Our instrument's door slides up a curve, and its left side hangs on two steel pins. This part guides them and stops the door at both ends.

Radii and angles are about the curve's centre, angles upward from level. The pins are 5 mm, at radius 790, −3° and 9° with the door shut; the door rises 12.6°. The part stands on a steel wall. The door's steel strike passes 10.7 mm from that wall, and the pins' ends reach to 5.5 mm from it.

At radius 777 the wall has M3 threads at −3°, 5° and 21.5°. The part also holds an M6 ball catch at 10°, an M6 switch at −0.6° and a lock's M8 nose at 12.15°, all at that radius. Room: radii 765 to 798.

A hand puts up to 50 N across one pin, and 100 N along the curve at the stops. 400 a year, no grease. A UV-C lamp behind the door shines on the part's inner edge.

Steel pins sliding dry call for acetal, in black, which stands the lamp's UV-C far longer than plain. The guide is milled from 10 mm sheet. Such sheet comes up to about 1 mm thicker, so it is faced to 10 mm first; that leaves 0.7 mm to the strike.

The track is 5.2 mm wide and 6.5 mm deep, so the pins' ends clear its floor by 2 mm. Its ends are placed so that the lower pin stops the door when shut and the upper pin when open; no separate stops are needed. The pins engage 4.5 mm, so 100 N at a stop gives 100 / (5 x 4.5) = 4.4 MPa, little for acetal.

The strip runs from radius 767 to 797. That leaves 4.4 mm of wall outside the track, where a pull bears, and about 20 mm inside for the fittings. The M3 heads sink 4 mm deep, clear of the moving door. Catch and switch screw into 6 mm threads right through the sheet, and the lock's nose into an 8 mm one, so all three go in from behind the wall.

CAD program (CadQuery, mm):

```python
"""Door guide, drawn in its place in the instrument: x to the right, y to the rear, z up. The wall's face is at x = 136."""

from math import cos, degrees, radians, sin
import cadquery as cq

ARC_Y, ARC_Z = 820, 180  # the curve's centre
SHEET = 1.5
DOOR_HEAD = 11.9
DOOR_TRAVEL = 12.6
GUIDE_T, GUIDE_R, TRACK_R, TRACK_W, TRACK_DEEP = 10, (767, 797), 790, 5.2, 6.5
DOOR_PINS, FITTING_R = (-3, 9), 777
GUIDE_SCREWS, CATCH_AT, REED_AT = (-3, 5, 21.5), 10, -0.6
LOCK_AT = DOOR_HEAD + 0.25
LOCK_NOSE = (8, 10)
UPRIGHT_T = 10
UPRIGHT_X = (141, 309.5)
PARTITION_X = UPRIGHT_X[0] - UPRIGHT_T / 2 - SHEET
PARTITION_FACE = PARTITION_X + SHEET
CLEAR = {3: 3.4, 4: 4.5, 5: 5.5}
COUNTERBORE = {3: 6.5, 4: 8, 5: 10}


def on_arc(radius, angle):
    """y and z of a point about the curve's centre."""
    return ARC_Y - radius * cos(radians(angle)), ARC_Z + radius * sin(radians(angle))


GUIDE_HOLES = [on_arc(FITTING_R, a) for a in GUIDE_SCREWS]


def sector(plane, radii, angles):
    """Draws a strip between two arcs about the curve's centre."""
    (r0, r1), (a0, a1) = radii, angles
    middle = (a0 + a1) / 2
    return (
        plane.moveTo(*on_arc(r0, a0))
        .threePointArc(on_arc(r0, middle), on_arc(r0, a1))
        .lineTo(*on_arc(r1, a1))
        .threePointArc(on_arc(r1, middle), on_arc(r1, a0))
        .close()
    )


def arc_slot(plane, radius, width, angles):
    """Draws a round-ended slot along an arc about the curve's centre."""
    r0, r1 = radius - width / 2, radius + width / 2
    a0, a1 = angles
    middle = (a0 + a1) / 2
    return (
        plane.moveTo(*on_arc(r0, a0))
        .threePointArc(on_arc(r0, middle), on_arc(r0, a1))
        .tangentArcPoint(on_arc(r1, a1), relative=False)
        .threePointArc(on_arc(r1, middle), on_arc(r1, a0))
        .tangentArcPoint(on_arc(r0, a0), relative=False)
        .close()
    )


face = PARTITION_FACE + GUIDE_T
first, last = DOOR_PINS[0], DOOR_PINS[1] + DOOR_TRAVEL
spare = degrees((TRACK_W - 5) / 2 / TRACK_R)  # the track's ends stop the pins

track = arc_slot(
    cq.Workplane("YZ", origin=(face, 0, 0)), TRACK_R, TRACK_W, (first + spare, last - spare)
).extrude(-TRACK_DEEP)

guide = (
    sector(cq.Workplane("YZ", origin=(PARTITION_FACE, 0, 0)), GUIDE_R, (first - 1.2, last + 1.2))
    .extrude(GUIDE_T)
    .cut(track)
    .copyWorkplane(cq.Workplane("YZ", origin=(face, 0, 0)))
    .pushPoints([on_arc(FITTING_R, a) for a in (CATCH_AT, REED_AT)])
    .hole(6)
    .pushPoints([on_arc(FITTING_R, LOCK_AT)])
    .hole(LOCK_NOSE[0])
    .pushPoints(GUIDE_HOLES)
    .cboreHole(CLEAR[3], COUNTERBORE[3], 4)
)

result = guide
```
